Needed: the forearm of a 300 kg palletizing robot, 200 a year. Positions are from the elbow pivot, with the arm level.

- Elbow: Ø80 shaft, between ears 144 mm apart.
- Wrist pivot: 1,400 ahead; Ø50 pin, also between ears 144 apart. It carries 3.7 kN of weight, and up to 5.6 kN along the arm.
- Drive pivot: 499 behind, 37 up. A link eye 72 wide on a Ø40 pin pulls with up to 34 kN; this part houses the pin's two bearings, 40 × 68 × 19.
- A Ø22 cable bundle enters through the hollow elbow shaft and leaves below, near the wrist. It must be protected, yet stay within reach of a mechanic's fingers.
- When the arm dips by 120°, the end of a motor, 88 wide, comes down to 113 above the pivot line, 1,184 ahead.
- Dust, knocks, three shifts.

A hollow box is stiff for its weight and gives the cables a covered way, so I cast it in ductile iron round a core. It is 130 mm wide, about 200 deep by the elbow and tapers to the nose.

Just ahead of the elbow the load gives 3.7 kN × 1.265 m = 4.7 kN m. The section there has a modulus of about 410,000 mm³, so the stress is near 11 MPa, and about 15 at the first opening underneath. Stress therefore doesn't set the 10 mm side walls.

Both eyes are 134 mm wide, which leaves 5 mm to each ear. The tail is a fork, 80 mm inside and 160 outside, with a bearing in each ear.

At the motor's place the back would stand at about 122 mm, so the motor would strike it. A hollow 100 mm wide is cored there. Four oval openings underneath, 44 mm wide, let fingers in, and a Ø40 hole near the nose lets the cables out.

The model, in build123d:

```python
"""Forearm."""

import functools
import math
from dataclasses import dataclass
from build123d import *

FOREARM = 1400
CRANK = 500  # crank and forearm tail alike
TAIL_ANGLE = 4.3  # of the tail above the forearm's line
DRAFT = 1.5
STOCK = 4  # on machined faces of castings
EYE_PLAY = 0.03  # an eye is this much over its pin, which is ground to the size of its bearings and clamped endwise


def polar(length, angle):
    return (length * math.cos(math.radians(angle)), length * math.sin(math.radians(angle)))


TAIL = polar(CRANK, TAIL_ANGLE)
METRIC = {3: (0.5, 3.4, 5.5, 6.5, 2.5), 4: (0.7, 4.5, 7, 8, 3), 6: (1, 6.6, 10, 11, 5), 8: (1.25, 9, 13, 15, 6), 10: (1.5, 11, 16, 18, 8), 12: (1.75, 13.5, 18, 20, 10), 16: (2, 17.5, 24, 26, 14)}
POINT = 140  # drill point
LINK_BEARING = (40, 68, 19, 14.5)
WRIST_BEARING = (50, 80, 20, 15.5)
ELBOW_BEARING = (80, 125, 29, 22)


def facing(point, normal, along=None):
    """A place on a face; its z points out of the metal."""
    along = along or ((0, 1, 0) if abs(normal[0]) > 0.99 else (1, 0, 0))
    return Plane(point, x_dir=along, z_dir=normal).location


def axle(at, y, side=None):
    """A place on a pivot's axis, looking to the near (-1) or the far side (1)."""
    return facing((at[0], y, at[1]), (0, side or math.copysign(1, y), 0))


def top(z, x=0, y=0):
    return Pos(x, y, z)


def steps(count, first=0):
    return [first + 360 * k / count for k in range(count)]


def round_about(place, pcd, angles):
    return [place * Pos(*polar(pcd / 2, a)) for a in angles]


def spots(place, points):
    return [place * Pos(*p) for p in points]


def about(x, y, radius):
    """In an outline: a full arc about this centre."""
    return (x, y, radius, True)


def outline(*corners):
    """A face through corners (x, y, radius) and round arcs about(x, y, radius), anticlockwise."""
    hubs = [(Vector(c[0], c[1]), c[2] if len(c) == 4 else 0) for c in corners]
    runs = []
    for (a, ra), (b, rb) in zip(hubs, hubs[1:] + hubs[:1]):
        way = (b - a).normalized().rotate(Axis.Z, math.degrees(math.asin((ra - rb) / (b - a).length)))
        out = Vector(way.Y, -way.X)
        runs.append((a + out * ra, b + out * rb, way))
    bends = []
    for corner, (centre, r), before, after in zip(corners, hubs, runs[-1:] + runs[:-1], runs):
        radius = corner[2] if len(corner) == 3 else 0
        back = radius * math.tan(math.radians(before[2].get_angle(after[2])) / 2)
        bends.append((before[1] - before[2] * back, before[2], after[0] + after[2] * back))
    edges = []
    for (start, way, end), following in zip(bends, bends[1:] + bends[:1]):
        if (end - start).length > 1e-6:
            edges.append(Edge.make_tangent_arc(start, way, end))
        edges.append(Edge.make_line(end, following[0]))
    return Face(Wire(edges))


def disc(x, y, radius):
    return Face(Wire.make_circle(radius, Plane((x, y, 0))))


def oblong(x0, x1, y0, y1, radius):
    return outline((x0, y0, radius), (x1, y0, radius), (x1, y1, radius), (x0, y1, radius))


def drawn(face, z0, z1, parting=0, edge=0, draft=DRAFT):
    """The face, which lies on the parting, drawn out along z with draft; edge rounds the rims at its ends."""
    halves = []
    for reach, way in ((z1 - parting, 1), (parting - z0, -1)):
        if reach > 0:
            half = Solid.extrude(face, (0, 0, reach))
            if draft:
                half = half.draft([f for f in half.faces() if 1e-3 < f.center().Z < reach - 1e-3], Plane.XY, draft)
            if edge:
                half = half.fillet(edge, half.faces().sort_by(Axis.Z)[-1].edges())
            halves.append(Pos(0, 0, parting) * (half if way > 0 else half.mirror(Plane.XY)))
    return halves[0].fuse(halves[1]) if len(halves) > 1 else halves[0]


def slab(face, y0, y1, parting=0, edge=0, draft=DRAFT):
    """The same for a side view (x, z), drawn out along y."""
    return Plane.XZ * drawn(face, -y1, -y0, -parting, edge, draft)


def prism(face, y0, y1, edge=0):
    return slab(face, y0, y1, (y0 + y1) / 2, edge, 0)


def boss(at, radius, y0, y1, draft=DRAFT):
    """A round boss from its root y0 to its face y1."""
    return Solid.make_cone(radius + abs(y1 - y0) * math.tan(math.radians(draft)), radius, abs(y1 - y0), Plane(axle(at, y0, math.copysign(1, y1 - y0))))


def broken(profile):
    """A half section (r, z) with a chamfer at each point that has a third number."""
    points = []
    for a, p, b in zip(profile[-1:] + profile[:-1], profile, profile[1:] + profile[:1]):
        ways = [(Vector(*q[:2]) - Vector(*p[:2])).normalized() for q in (a, b)]
        points += [(p[0] + w.X * p[2], p[1] + w.Y * p[2]) for w in ways] if len(p) > 2 else [p]
    return points


def section(profile):
    return Face(Wire.make_polygon([(r, 0, z) for r, z in broken(list(profile))]))


def ring(*profile):
    return Solid.revolve(section(profile), 360, Axis.Z)


def rod(radius, z0, z1):
    return Solid.make_cylinder(radius, z1 - z0, Plane((0, 0, z0)))


@dataclass
class Drilled:
    places: list
    d: float
    depth: float
    thread: int = 0
    thread_depth: float = 0
    head: tuple = ()  # counterbore: diameter, depth
    sunk: float = 0  # countersink's diameter
    reamed: bool = False

    def body(self):
        r, tip = self.d / 2, self.d / 2 / math.tan(math.radians(POINT / 2))
        mouth = [(r, 0)]
        if self.thread:
            mouth = [(self.thread / 2, 0), (self.thread / 2, -self.thread_depth), (r, -self.thread_depth)]
        if self.head:
            mouth = [(self.head[0] / 2, 0), (self.head[0] / 2, -self.head[1]), (r, -self.head[1])]
        if self.sunk:
            mouth = [(self.sunk / 2, 0), (r, r - self.sunk / 2)]
        return ring((0, 0), *mouth, (r, -self.depth), (0, -self.depth - tip))


def tapped(places, size, depth):
    pitch = METRIC[size][0]
    return Drilled(places, round(size - pitch + 0.001, 1), depth + math.ceil(3 * pitch), size, depth)


def tapped_through(places, size, wall):
    return tapped(places, size, wall + math.ceil(2.5 * METRIC[size][0]))


@dataclass
class Bored:
    places: list
    d: float
    depth: float
    cored: float = 0  # the hole that is there already
    fit: bool = True
    lead: float = 1  # lead-in chamfer

    def body(self):
        r = self.d / 2
        return ring((0, 0), (r + self.lead, 0), *([(r, -self.lead)] if self.lead else []), (r, -self.depth), (0, -self.depth))


@dataclass
class Faced:
    places: list
    outer: float  # radii of the face
    inner: float = 0
    stock: float = STOCK + 1
    spigot: bool = False  # the inner radius stays as a pilot

    def body(self):
        return ring((self.inner, 0), (self.outer, 0), (self.outer, self.stock), (self.inner, self.stock))


@dataclass
class Milled:
    places: list
    length: float
    width: float
    corner: float
    stock: float = STOCK + 1
    free: bool = False  # no wall stands round it

    def body(self):
        return Solid.extrude(oblong(-self.length / 2, self.length / 2, -self.width / 2, self.width / 2, self.corner), (0, 0, self.stock))


def machine(features):
    """Cuts the features into the part that is being built."""
    for feature in features:
        cutter = feature.body()
        with Locations(*feature.places):
            add(cutter, mode=Mode.SUBTRACT)


CAP_4 = (LINK_BEARING, 114, 8, 92, steps(4), 8)
LINK_EAR = (40, 80)  # inner and outer face of the tail's and the crank's fork
FOREARM_EYE = 67


def cap_holes(place, cap):
    return tapped(round_about(place, cap[3], cap[4]), cap[5], 2 * cap[5] + 2)


def fork_cuts(at, ear, cap, radius):
    faces = [axle(at, -ear[1]), axle(at, ear[1])]
    return [Faced(faces, radius + 2), Bored(faces, cap[0][1], ear[1] - ear[0] + 1, cap[0][1] - 2 * STOCK), *[cap_holes(f, cap) for f in faces]]


def eye_cuts(at, half, bore, radius):
    return [Faced([axle(at, -half), axle(at, half)], radius + 2), Bored([axle(at, -half)], bore + EYE_PLAY, 2 * half + 1, bore - 2 * STOCK - 4)]


def window(place, size, deep, out):
    return place * Pos(0, 0, -deep) * Solid.extrude(oblong(-size[0] / 2, size[0] / 2, -size[1] / 2, size[1] / 2, 18), (0, 0, deep + out))


GROMMET_HOLE = 40
SIDES = (-1, 1)
FORE_HALF, FORE_WALL = 65, 10
NOSE = (-FOREARM, 0)
KNEE, BELLY, TAIL_UNDER = (-1008, 48), (-135, -12), 22  # corners of the underside
NOSE_UNDER = (-1370, -42)
BACK = [(229, 198), (-1000, 167)]  # corners of its back
FORE_SIDE = [about(-FOREARM, 10, 57), (*NOSE_UNDER, 60), (*KNEE, 80), (*BELLY, 150), about(0, 0, 78), (138, TAIL_UNDER, 130), (425, TAIL_UNDER, 16), about(*TAIL, 62), (*BACK[0], 60), (*BACK[1], 80)]
SCOOP, SCOOP_HALF = [(-1284, 104), (-1224, 77, 20), (-1152, 94, 20), (-1108, 150), (-1118, 194), (-1294, 148)], 50
FORE_INSIDE = [(-1335, -16, 12), (-1009, 65, 90), (-130, 5, 100), about(0, 0, 64), (130, 39, 130), (385, 39, 12), (385, 122, 12), (227, 186, 50), (-999, 155, 70), (-1107, 127, 20), (-1145, 83, 30), (-1226, 64, 30), (-1272, 83, 20), (-1335, 67, 12)]
LID_SCREWS = {"short": [(47, 0), (0, 32), (-47, 0), (0, -32)], "long": [(72, 0), (0, 32), (-72, 0), (0, -32)]}
LID_LONG, LID_WIDE, LID_SINK = {"short": 120, "long": 170}, 84, 4


def beneath(a, b, x):
    """A place on the forearm's underside, between two of its corners."""
    slope = (b[1] - a[1]) / (b[0] - a[0])
    return facing((x, 0, a[1] + slope * (x - a[0])), (slope, 0, -1), (1, 0, slope)) * Pos(0, 0, -LID_SINK)


LIDS = {"short": [beneath(KNEE, BELLY, -830), beneath(KNEE, BELLY, -430), beneath((0, TAIL_UNDER), (1, TAIL_UNDER), 300)], "long": [beneath(NOSE_UNDER, KNEE, -1190)]}
NOSE_HOLE = beneath(NOSE_UNDER, KNEE, -1310) * top(LID_SINK)
BACK_SLOPE = (BACK[0][1] - BACK[1][1]) / (BACK[0][0] - BACK[1][0])
BACK_SCREWS = [Pos(x, 0, BACK[0][1] + BACK_SLOPE * (x - BACK[0][0])) * facing((0, 0, 0), (-BACK_SLOPE, 0, 1), (1, 0, BACK_SLOPE)) * Rot(-side * DRAFT, 0, 0) * Pos(0, side * 45) for x in (-115, 54) for side in SIDES]  # they blank the holes for a valve block
FOREARM_CUTS = [
    *eye_cuts(NOSE, FOREARM_EYE, WRIST_BEARING[0], 42),
    Faced([axle((0, 0), -FOREARM_EYE), axle((0, 0), FOREARM_EYE)], 64),
    Bored([axle((0, 0), -FOREARM_EYE)], ELBOW_BEARING[0] + EYE_PLAY, 2 * FOREARM_EYE + 1, ELBOW_BEARING[0] - 2 * STOCK),
    *fork_cuts(TAIL, LINK_EAR, CAP_4, 59),
    *[Milled(LIDS[k], LID_LONG[k] + 2, LID_WIDE + 2, LID_WIDE / 2, LID_SINK + 1) for k in LIDS],
    *[tapped_through([p for lid in LIDS[k] for p in spots(lid, LID_SCREWS[k])], 6, 13) for k in LIDS],
    tapped_through(BACK_SCREWS, 6, 13),
]


@functools.cache
def forearm_skin():
    with BuildPart() as skin:
        add(slab(outline(*FORE_SIDE), -FORE_HALF, FORE_HALF, edge=10))
        for side in (-1, 1):
            add([boss(NOSE, 40, side * 50, side * (FOREARM_EYE + STOCK)), boss((0, 0), 60, side * 50, side * (FOREARM_EYE + STOCK)), boss(TAIL, 58.5, side * 50, side * (LINK_EAR[1] + STOCK))])
    return skin.part


@functools.cache
def forearm_room():
    with BuildPart() as room:
        add(prism(outline(*FORE_INSIDE), FORE_WALL - FORE_HALF, FORE_HALF - FORE_WALL, 8))
        for side in (-1, 1):
            add(boss((0, 0), 66, side * 60, side * 30, 8), mode=Mode.SUBTRACT)
        add([prism(disc(0, 0, ELBOW_BEARING[0] / 2 - STOCK), -110, 110), prism(disc(*NOSE, WRIST_BEARING[0] / 2 - STOCK), -110, 110), prism(disc(*TAIL, LINK_BEARING[1] / 2 - STOCK), -120, 120)])
        add(prism(outline((385, -70), (600, -70), (600, 160), (428, 160), (424, 50, 60)), -LINK_EAR[0], LINK_EAR[0], 5))  # fork for the drive link
        for k in LIDS:
            add([window(lid, (LID_LONG[k] - 46, 44), 24, 50) for lid in LIDS[k]])
        add(NOSE_HOLE * rod(GROMMET_HOLE / 2, -28, 46))  # the wrist's cables leave here
    return room.part


@functools.cache
def forearm_scoop():
    return prism(outline(*SCOOP), -SCOOP_HALF, SCOOP_HALF, 8)


with BuildPart() as arm:
    add(forearm_skin())
    add([forearm_room(), forearm_scoop()], mode=Mode.SUBTRACT)
    machine(FOREARM_CUTS)

result = arm.part
```
